We need a lock that keeps two opposite legs of a small rover from sliding out of its tub. A user must be able to free both legs by loosening one screw and lifting the lock 3 mm.

Datum: the top of a boss with an M3 thread, midway between the legs. Both legs end in barrels on one common axis, 19 mm below the datum. Each barrel is 24.2 mm in diameter and has an end flange 27.5 mm in diameter, lying 27.7 to 29.7 mm from the middle. Outboard of the flange the barrel is free for 8 mm.

A tab on the tub, 8 x 1.05 mm and 5 mm high, stands 13 mm along the axis and 3 mm to one side of the screw. On a plan seen from above, with the tab to the right of the screw, that side is the lower one.

Worst load: the rover is lifted by one wheel, 21 N outward on one flange. Dry indoor use. 4,000 a year.

One part has to stand behind two flanges about 60 mm apart, so I make a bridge with a fork bent down at each end. It is 1.5 mm DC01 steel, laser cut, bent on a brake and zinc plated; 4,000 a year doesn't justify a press tool.

The forks stand 60.2 mm apart inside, which leaves 0.4 mm to each flange. Their arcs have a radius of 12.5 mm, clear the barrel by 0.4 mm and overlap the flange by 1.25 mm. They drop 11.5 mm. Lifted 3 mm, their inner corners lie 14.5 mm from the barrel's axis, outside the flange's 13.75 mm.

The bridge is 22 mm wide, with 18.6 mm left beside the screw hole. There, 21 N on a 12 mm lever gives 21 x 12 / (18.6 x 1.5² / 6), about 36 MPa, far below yield. The bends have a 1.5 mm inside radius. A 3.4 mm hole takes the screw, and a slot 1.8 mm wide fits over the tab, so the bridge can't turn, even when lifted.

The model, in CadQuery:

```python
"""Retainer."""

import cadquery as cq

M3_CLEAR = 3.4
LEG_X = 55
BARREL_D = 24.2
BARREL_L = 27.3
BARREL_FLANGE_T = 2
TUB_RIB = 1.2
RETAINER_T = 1.5
RETAINER_W = 22
RETAINER_R = 1.5
RETAINER_RISE = 19
RETAINER_DROP = 11.5
RETAINER_TAB_X = 13
RETAINER_TAB_Y = -3
RETAINER_TAB_L = 8
BARREL_END_X = LEG_X - BARREL_L
FORK_X = BARREL_END_X + BARREL_FLANGE_T + 0.4
FORK_R = BARREL_D / 2 + 0.4
SLOT_W = TUB_RIB + 0.6

retainer_holes = (
    cq.Workplane("XY")
    .circle(M3_CLEAR / 2)
    .moveTo(RETAINER_TAB_X, RETAINER_TAB_Y)
    .slot2D(RETAINER_TAB_L + SLOT_W, SLOT_W)
    .extrude(RETAINER_T)
)

inside = (
    cq.Workplane("XY", origin=(0, 0, -RETAINER_DROP))
    .box(2 * FORK_X, RETAINER_W, RETAINER_DROP, centered=(True, True, False))
    .edges("|Y and >Z")
    .fillet(RETAINER_R)
)

barrel = (
    cq.Workplane("YZ", origin=(0, 0, -RETAINER_RISE))
    .circle(FORK_R)
    .extrude(2 * FORK_X, both=True)
)

retainer = (
    cq.Workplane("XY", origin=(0, 0, -RETAINER_DROP))
    .box(
        2 * (FORK_X + RETAINER_T),
        RETAINER_W,
        RETAINER_DROP + RETAINER_T,
        centered=(True, True, False),
    )
    .edges("|Y and >Z")
    .fillet(RETAINER_R + RETAINER_T)
    .cut(inside)
    .cut(barrel)
    .cut(retainer_holes)
)

result = retainer
```
